Three hundred times a year a palletizing robot needs a forearm that carries the wrist and a 30 kg load, and leads cables and an air hose inside it, with a covered opening for a hand tool. From the elbow axis, with levels w along it from the robot's middle plane, it takes the elbow reducer's case at w = 88 (153 mm pilot, sixteen M8 on a 168 circle), the motor at w = -24 (110 mm pilot, four M8 on 145), and at 810 mm the wrist shaft's two 30 x 55 x 17 taper roller bearings, between a seal at w = 50 and a cap at w = 135, beside the wrist's ear, which fills w = 8 to 48. The elbow peaks at 1,500 N m, the load hangs in the plane w = 0 and twists the arm, and a 30 mm stop pin at (104, 58), set 48 mm deep from w = 96, brings up to 13 kN in a crash.

Every kilogram here loads the elbow, shoulder and waist, so the arm is aluminium A356 at T6 rather than iron. A sand casting with cores gives a closed box, stiff in twist, whose hollow is also the cable way. Its walls are about 6.5 to 8 mm thick, and in two places the core is shaped to leave enough metal. Where the arm slopes up to the nose's cap side, the 14 mm bevel on its lower edge would come within about 2.8 mm of a square corner of the hollow, which is too thin for a sand casting whose core can shift by a millimetre. So that corner of the core has a 6 mm bevel all the way up the slope, which leaves about 6.7 mm of metal. The other place is beside the elbow reducer's face. The face is cut at w = 88 out to 96.5 mm from the elbow axis, but the hollow begins at 96 mm. With its roof at w = 86, as further out, only 2 mm would be left at the face's rim, and 4 mm under the scallop round it, which lies at w = 90. So the core's top is lowered to w = 81 within 120 mm of the elbow axis, which leaves 7 mm under the face, 9 mm under the scallop and 12 mm just outside it.

The root is a drum that holds reducer and motor on one axis. Its M8 holes are threaded at least 17 mm deep, over twice the screw's diameter, as aluminium threads need. The nose steps sideways to w = 50, which leaves 2 mm beside the wrist's ear.

The access opening lies in a wall that carries twist, so its corners are rounded generously: 20 and 16 mm at the rear and 12 mm at the front. The stop pin's bore has at least 12 mm of metal between it and the hollow beside it, and a set screw from the arm's edge holds the pin.

The model, in CadQuery:

```python
"""Forearm."""

import math
import cadquery as cq

FOREARM = 810
RISE = 16.5
GAUGE_PIN = 8
DRAFT = 1.2
STOCK = 2.5  # on machined faces
LEAD = 0.5  # lead-in at seats
EDGE = 2.5  # radius of cast edges
WAY_D = 50
ROOT_R, NOSE_R = 104, 41
FORE_PARTING, FORE_NEAR_W, FORE_FAR_W, NOSE_NEAR_W, NOSE_FAR_W, FORE_WALL = 70, 93, -8, 135, 50, 7
FORE_PLAN = [(0, 0, ROOT_R), (305, -282, -298), (FOREARM, 0, NOSE_R), (715, 25, 40), (215, -290, 402)]
FORE_SIDE = [(-130, FORE_FAR_W), (656, FORE_FAR_W, 20), (742, NOSE_FAR_W + 2, 20), (870, NOSE_FAR_W + 2), (870, NOSE_NEAR_W - 1), (700, NOSE_NEAR_W - 1, 12), (622, FORE_NEAR_W, 20), (-130, FORE_NEAR_W)]
TAIL = [(-60, -62), (-20, 60), (-146, 38), (-165, -4), (-104, -50)]
HEEL = [(0, 0), (-110, -50), (-50, -130), (90, -110), (130, -66), (106, -29)]  # here the edge has no bevel
TAIL_GAUGE = (-144, -2)
RISE_STOP = (104, 58)
RISE_STOP_W = 96
RISE_STOP_SEAT = 48
RISE_SCREW_Y = (90, 108)  # its set screw: where the thread begins, and the arm's top edge
FORE_PADS = [((706, -10), (36, 20), 14), ((752, -15), (22, 20), 34)]  # on the far face: place, size, level
FORE_TOOLING = [(-128, 0), (292, 65), (770, 27)]  # holes by which it is screwed to the mill's fixture, and which drain it
FORE_BEVEL = [(560, -12, FORE_NEAR_W, 14), (620, -19, FORE_NEAR_W, 14), (690, -27, 129, 14), (716, -30, 135, 0.5)]  # up the step: x, the edge's y and w, size
CORE_BEVEL = [(590, -6.4, 65.6, 6), (720, -21.6, 135.7, 6)]  # the same on the hollow's corner under it, which leaves 6.7 of metal
CORE_LOW = (120, 81)  # round the elbow the hollow's roof lies lower, under the reducer's face and the scallop: radius, level
ELBOW_SEAT_W, ELBOW_MOTOR_W = 88, -24
ACCESS = [(162, 12), (250, 38, 150), (340, 42, 8), (334, 88, 8), (156, 92)]
ACCESS_W = 93.5
ACCESS_SCREWS = [(171, 27), (171, 82), (322, 66)]
ACCESS_WINDOW = [(186, 34, 20), (250, 50, 60), (308, 52, 12), (308, 78, 12), (186, 81, 16)]  # round at both ends, as this wall carries the arm's twist
FORE_WAY, FORE_SUPPORT = (215, 54), (0, 87, 0)
OUTLET_AT = (550, 36)
OUTLET_SIZE = (150, 54)
OUTLET_WINDOW = (120, 34)
OUTLET_SCREWS = (136, 40)

# wrist pivot
PIVOT_OUTER, PIVOT_WIDTH, PIVOT_SHOULDER = 55, 17, 49  # 32006
PIVOT_LENGTH = NOSE_NEAR_W - NOSE_FAR_W  # its load centres lie 63 apart
PIVOT_SEAL = (36, 62, 7)
PIVOT_SPIGOT = 6
PIVOT_CIRCLE, PIVOT_SCREW = 65, 4
CAP_SCREWS = 6
SLIP = 0.04
CUP_TIGHT = 0.035

# elbow reducer: cycloidal, size 60N
REDUCER_FLANGE, REDUCER_BODY = 183, 153
CASE_CIRCLE, CASE_SCREW, CASE_COUNT = 168, 8, 16
DOWEL = (6, 18)
SQUEEZED = 0.8

# arm servo: 2 kW, waist and elbow
SERVO_PILOT, SERVO_CORD = 110, 2
SERVO_CIRCLE, SERVO_SCREW = 145, 8
STOP_PIN = (30, 118)
STOP_SCREW = (8, 16)
PLUG_THREAD = (10, 1, 8)
SUPPORT_SCREWS = 44
METRIC = {4: (0.7, 4.5), 6: (1, 6.6), 8: (1.25, 9)}  # pitch, clearance hole
DRILL_POINT, REAM_SHORT = 140, 0.5  # a reamer stops short of the drill's cone


def polar(radius, angle, about=(0, 0)):
    return about[0] + radius * math.cos(math.radians(angle)), about[1] + radius * math.sin(math.radians(angle))


def circle_of(diameter, count, start=0.0, about=(0, 0)):
    return [polar(diameter / 2, start + 360 * k / count, about) for k in range(count)]


def screws_of(diameter, count, turn=0.0, about=(0, 0)):
    """A reducer's ring of screws; its dowel stands between two of them, at the angle "turn"."""
    return circle_of(diameter, count, turn + 180 / count, about)


def support_screws(x, y, angle):
    return circle_of(SUPPORT_SCREWS, 2, angle, (x, y))


def grid_of(size, about=(0, 0)):
    return [(about[0] + i * size[0] / 2, about[1] + j * size[1] / 2) for i, j in ((-1, -1), (1, -1), (1, 1), (-1, 1))]


WAYS = {"+Y": (0, 1, 0), "+Z": (0, 0, 1), "-Z": (0, 0, -1)}


def outline(circles, inset=0.0, z=0.0):
    """Arcs and tangents, anticlockwise round circles (x, y, r); a negative r is a hollow of the outline."""
    circles = [(cq.Vector(x, y, z), r - inset) for x, y, r in circles]
    if len(circles) == 1:
        return cq.Wire.makeCircle(circles[0][1], circles[0][0], cq.Vector(0, 0, 1))
    pairs = list(zip(circles, circles[1:] + circles[:1]))
    normals = [math.atan2((b - a).y, (b - a).x) - math.acos((ra - rb) / (b - a).Length) for (a, ra), (b, rb) in pairs]
    edges = []
    for ((a, ra), (b, rb)), first, second in zip(pairs, normals, normals[1:] + normals[:1]):
        sweep = (second - first) % math.tau if rb > 0 else -((first - second) % math.tau)
        start, middle, end = (cq.Vector(math.cos(first + f * sweep), math.sin(first + f * sweep), 0) for f in (0, 0.5, 1))
        edges += [cq.Edge.makeLine(a + start * ra, b + start * rb), cq.Edge.makeThreePointArc(b + start * rb, b + middle * rb, b + end * rb)]
    return cq.Wire.assembleEdges(edges)


def rounded(points, radius=5.0):
    """The circles that round a polygon's corners; a third number is that corner's own radius."""
    if sum(a[0] * b[1] - b[0] * a[1] for a, b in zip(points, points[1:] + points[:1])) < 0:
        points = points[::-1]
    circles = []
    for before, corner, after in zip(points[-1:] + points[:-1], points, points[1:] + points[:1]):
        here, r = cq.Vector(*corner[:2]), corner[2] if len(corner) > 2 else radius
        back, on = (cq.Vector(*before[:2]) - here).normalized(), (cq.Vector(*after[:2]) - here).normalized()
        centre = here + (back + on).normalized() * (r / math.sin(math.acos(back.dot(on)) / 2))
        circles.append((centre.x, centre.y, math.copysign(r, on.cross(back).z)))
    return circles


def oblong(size, about=(0, 0), radius=5.0):
    return rounded(grid_of(size, about), radius)


def prism(circles, start, end, draft=DRAFT, edge=0.0, inset=0.0):
    """The outline drawn from one level to another, narrowing by the draft, with its far edge rounded."""
    first = outline(circles, inset, start)
    if draft:
        last = outline(circles, inset + abs(end - start) * math.tan(math.radians(draft)), end)
        body = cq.Workplane(obj=cq.Solid.makeLoft([first, last], True))
    else:
        body = cq.Workplane(obj=cq.Solid.extrudeLinear(first, [], cq.Vector(0, 0, end - start)))
    return body.faces(">Z" if end > start else "<Z").edges().fillet(edge) if edge else body


def parted(circles, low, parting, high, edge=0.0):
    """The outline with draft both ways from the mould's parting."""
    return prism(circles, parting, low, DRAFT, edge).union(prism(circles, parting, high, DRAFT, edge))


def profile(points, radius=3.0, half=500):
    """A side view, drawn right across the piece."""
    return prism(rounded(points, radius), -half, half, 0).rotate((0, 0, 0), (1, 0, 0), 90)


def blended(body, radius=EDGE):
    """The body with its sharp edges rounded."""
    solid = body.solids().val()

    def sharp(edge):
        middle = edge.positionAt(0.5)
        normals = [face.normalAt(middle) for face in edge.ancestors(solid, "Face").Faces()]
        return normals[0].dot(normals[-1]) < 0.94

    return cq.Workplane(obj=solid).edges().filter(sharp).fillet(radius)


def rod(diameter, low, high, at=(0, 0)):
    return cq.Workplane("XY", origin=(*at, low)).circle(diameter / 2).extrude(high - low)


def spun(points):
    """A section (radius, z) turned about Z."""
    return cq.Workplane("XZ").polyline(points).close().revolve(360, (0, 0), (0, 1))


def facing(way, at, level):
    """A place given by its two other coordinates, in the order X, Y, Z, and its level on the way's axis."""
    origin = (at[0], level, at[1]) if way[1] == "Y" else (at[0], at[1], level)
    return cq.Location(cq.Plane(origin, (1, 0, 0), WAYS[way]))


def seat(way, at, level, d, depth=STOCK + 1, fit=False, lead=LEAD):
    """A round face or bore, from its floor at "level" outward."""
    r = d / 2
    wall = [(r, depth - lead), (r + lead, depth)] if fit and lead else [(r, depth)]
    tool = spun([(0, 0), (r, 0), *wall, (0, depth)])
    return cq.Workplane(obj=tool.val().moved(facing(way, at, level)))


def flat(way, at, level, size, depth=STOCK + 1):
    """An oblong face."""
    tool = prism(oblong(size, radius=9), 0, depth, 0)
    return cq.Workplane(obj=tool.val().moved(facing(way, at, level)))


def holes(way, points, level, d, depth, thread=0, reamed=False, fine=0):
    """Holes from the face at "level"; with "thread" they are tapped so deep, "fine" a fine pitch."""
    drill = d
    if reamed:
        drill = round(d) - (0.5 if d > 13 else 0.2)
    elif thread:
        drill = round(d - (fine or METRIC[d][0]) + 0.01, 1)
    r, core = d / 2, drill / 2
    point = core / math.tan(math.radians(DRILL_POINT / 2))
    wide = depth - REAM_SHORT if reamed else thread
    wall = [(r, -wide), (core, -wide)] if wide else []
    hole = spun([(0, 0.8), (r, 0.8), *wall, (core, -depth), (0, -depth - point)]).val()
    return cq.Workplane("XY").newObject([hole.moved(facing(way, at, level)) for at in points])


def tapped(way, points, level, d, thread):
    return holes(way, points, level, d, thread + math.ceil(2 * METRIC[d][0]), thread)


def machine(body, tools):
    for tool in tools:
        body = body.cut(tool)
    return body


def edge_bevel(points):
    """The wedge that bevels a lower edge, from points (x, y, w, size) along it."""
    sections = [
        cq.Wire.makePolygon([cq.Vector(x, y - 4, w - size - 4), cq.Vector(x, y + size + 4, w + 4), cq.Vector(x, y - 4, w + 4)], close=True)
        for x, y, w, size in points
    ]
    return cq.Workplane(obj=cq.Solid.makeLoft(sections, True))


def forearm_outside():
    nose = (FOREARM, 0)
    bevels = (
        profile([(-140, 70), (570, 70), (630, 102), (-140, 102)])
        .cut(prism(FORE_PLAN, FORE_NEAR_W - 15, FORE_NEAR_W + 12, 48, inset=-2))
        .cut(prism(FORE_PLAN, FORE_NEAR_W - 15, 60, 0, inset=-2))
    )
    arm = (
        blended(parted(FORE_PLAN, FORE_FAR_W - 5, FORE_PARTING, NOSE_NEAR_W + 5).intersect(profile(FORE_SIDE)))
        .cut(bevels.cut(prism(rounded(HEEL, 3), 60, 110, 0)))
        .cut(edge_bevel(FORE_BEVEL))
        .cut(prism([(-12, 0, ROOT_R + 14)], FORE_NEAR_W + 1, ELBOW_SEAT_W + 2, 40))  # scallop round the elbow
        .union(parted(rounded(TAIL, 6), 24, FORE_PARTING, ELBOW_SEAT_W, EDGE))  # stop lug
        .cut(prism(rounded([(-108, -35), (-108, 33), (-140, 28), (-154, -2)], 7), 23, 78, 2, 3))
        .union(prism([(0, 0, ROOT_R - 2)], FORE_FAR_W + 2, ELBOW_MOTOR_W - STOCK))
        .union(prism([(*RISE_STOP, 22)], FORE_NEAR_W - 6, RISE_STOP_W + STOCK))
    )
    for at, size, w in FORE_PADS:
        arm = arm.union(prism(oblong(size, at, 6), NOSE_FAR_W + 6, w, edge=EDGE))
    return (
        arm.union(parted([(*nose, NOSE_R - 2)], NOSE_FAR_W - STOCK, FORE_PARTING, NOSE_NEAR_W + STOCK))
        .union(prism(rounded(ACCESS), FORE_NEAR_W - 14, ACCESS_W + STOCK, inset=-0.5))  # seat of the access plate
        .union(prism([(*FORE_WAY, 33)], FORE_FAR_W + 2, FORE_FAR_W - 1 - STOCK))  # bosses for the harness
        .union(prism(oblong(OUTLET_SIZE, OUTLET_AT), FORE_FAR_W + 2, FORE_FAR_W - 1 - STOCK))
    )


def forearm_room():
    """Grease room at the elbow and the harness way through the arm."""
    near, far = FORE_NEAR_W - FORE_WALL, FORE_FAR_W + FORE_WALL
    step = (
        prism(FORE_PLAN, 50, 140, 0, inset=FORE_WALL + 2)
        .cut(edge_bevel(CORE_BEVEL))
        .intersect(profile([(600, 62), (756, 62), (756, 126), (702, 126), (600, 71)]))
    )
    return (
        prism(FORE_PLAN, near - 11, far, 0, inset=FORE_WALL + 1)
        .union(prism(FORE_PLAN, near - 11, near, 48, inset=FORE_WALL + 1))
        .intersect(profile([(60, -20), (628, -20), (736, 57), (736, 100), (60, 100)]))
        .union(step)
        .cut(rod(2 * ROOT_R - 16, -30, 150))
        .cut(rod(2 * CORE_LOW[0], CORE_LOW[1], 150))  # metal under the reducer's face and the scallop
        .cut(prism([(*RISE_STOP, 27), (RISE_STOP[0] - 10, RISE_SCREW_Y[1], 22)], RISE_STOP_W - RISE_STOP_SEAT - FORE_WALL, 150, 0))  # solid round the stop pin
        .cut(rod(56, 62, 150, (102, -48)))  # and in the heel
        .union(prism(rounded(ACCESS_WINDOW), FORE_PARTING, FORE_NEAR_W + 25))
        .union(prism([(*FORE_WAY, WAY_D / 2 - 2)], 10, -35))
        .union(prism(oblong(OUTLET_WINDOW, OUTLET_AT, 12), 10, -35))
        .union(parted([(FOREARM, 0, 21)], 25, FORE_PARTING, 160))
        .union(spun([(0, -50), (51.5, -50), (52, -4), (76, 4), (76, 38), (73.5, 42), (73.5, 90), (73, 115), (0, 115)]))
    )


def forearm_machining():
    nose, boss = (FOREARM, 0), FORE_FAR_W - 1
    # the levels of the inner and the outer cup's back, under the wrist's cap face at 0
    inner = PIVOT_SEAL[2] + 1 + PIVOT_WIDTH - PIVOT_LENGTH
    outer = -PIVOT_SPIGOT - 0.5 - PIVOT_WIDTH
    squeezed = SQUEEZED * SERVO_CORD
    return [
        # reducer: face, pilot, screws and dowel
        seat("+Z", (0, 0), ELBOW_SEAT_W, REDUCER_FLANGE + 10),
        seat("+Z", (0, 0), ELBOW_SEAT_W - 45, REDUCER_BODY + SLIP, 45, True, lead=2 * LEAD),
        tapped("+Z", screws_of(CASE_CIRCLE, CASE_COUNT), ELBOW_SEAT_W, CASE_SCREW, 17),
        holes("+Z", [polar(CASE_CIRCLE / 2, 0)], ELBOW_SEAT_W, DOWEL[0], DOWEL[1] / 2 + REAM_SHORT, reamed=True),
        # gauge hole
        holes("+Z", [TAIL_GAUGE], ELBOW_SEAT_W, GAUGE_PIN, 12, reamed=True),
        # stop: boss, pin, screw way and screw
        seat("+Z", RISE_STOP, RISE_STOP_W, 48),
        seat("+Z", RISE_STOP, RISE_STOP_W - RISE_STOP_SEAT, STOP_PIN[0], RISE_STOP_SEAT, fit=True),
        holes("+Y", [(RISE_STOP[0], FORE_PARTING)], RISE_SCREW_Y[1], METRIC[STOP_SCREW[0]][1], RISE_SCREW_Y[1] - RISE_SCREW_Y[0]),
        tapped("+Y", [(RISE_STOP[0], FORE_PARTING)], RISE_SCREW_Y[0], STOP_SCREW[0], STOP_SCREW[1] + 3),
        # nose face
        seat("-Z", nose, NOSE_FAR_W, 2 * NOSE_R),
        # wrist: cap face, outer cup's bore, shoulder and cap screws from the cap's side
        seat("+Z", nose, NOSE_NEAR_W, 2 * NOSE_R),
        seat("+Z", nose, NOSE_NEAR_W + outer, PIVOT_OUTER - CUP_TIGHT, -outer, True),
        seat("+Z", nose, NOSE_NEAR_W + inner - 0.5, PIVOT_SHOULDER, outer - inner + 0.5),
        tapped("+Z", circle_of(PIVOT_CIRCLE, CAP_SCREWS, 30 - RISE, nose), NOSE_NEAR_W, PIVOT_SCREW, 3 * PIVOT_SCREW),
        # seal and inner cup from the other, true to the shoulder's bore
        seat("-Z", nose, NOSE_NEAR_W + PIVOT_SEAL[2] - PIVOT_LENGTH, PIVOT_SEAL[1], PIVOT_SEAL[2], True),
        seat("-Z", nose, NOSE_NEAR_W + inner, PIVOT_OUTER - CUP_TIGHT, PIVOT_WIDTH + 1, True),
        # access plate: face and screws
        flat("+Z", (248, 52), ACCESS_W, (196, 92)),
        tapped("+Z", ACCESS_SCREWS, ACCESS_W, 4, 9),
        # motor face
        seat("-Z", (0, 0), ELBOW_MOTOR_W, 2 * ROOT_R + 2),
        # a step round the pilot's bore, in which the flange squeezes an O-ring, and the lead-in
        seat("-Z", (0, 0), ELBOW_MOTOR_W + squeezed, SERVO_PILOT + 2 + 2 * SERVO_CORD, squeezed),
        seat("-Z", (0, 0), ELBOW_MOTOR_W + squeezed + 2, SERVO_PILOT - 0.4, 2, True, lead=LEAD + 0.2),
        # the pilot is bored through from the reducer's side, true to the reducer's seat
        seat("+Z", (0, 0), ELBOW_MOTOR_W, SERVO_PILOT + SLIP, 22, True, lead=0),
        # motor screws and support screws
        tapped("-Z", circle_of(SERVO_CIRCLE, 4, 45), ELBOW_MOTOR_W, SERVO_SCREW, 18),
        tapped("-Z", support_screws(*FORE_SUPPORT), ELBOW_MOTOR_W, 6, 12),
        # harness boss and way
        seat("-Z", FORE_WAY, boss, 70),
        seat("-Z", FORE_WAY, boss + 10, WAY_D, 10),
        # outlet: face and screws
        flat("-Z", OUTLET_AT, boss, (OUTLET_SIZE[0] + 8, OUTLET_SIZE[1] + 8)),
        tapped("-Z", grid_of(OUTLET_SCREWS, OUTLET_AT), boss, 4, 10),
        # tooling holes
        *[holes("-Z", [at], w, 7, depth) for at, w, depth in zip(FORE_TOOLING, (78, FORE_FAR_W, NOSE_FAR_W + 2), (12, 12, 84))],
        # grease port
        holes("+Y", [(0, 28)], ROOT_R - 0.5, PLUG_THREAD[0], 32, PLUG_THREAD[2] + 5, fine=PLUG_THREAD[1]),
    ]


result = machine(forearm_outside().cut(forearm_room()), forearm_machining())
```
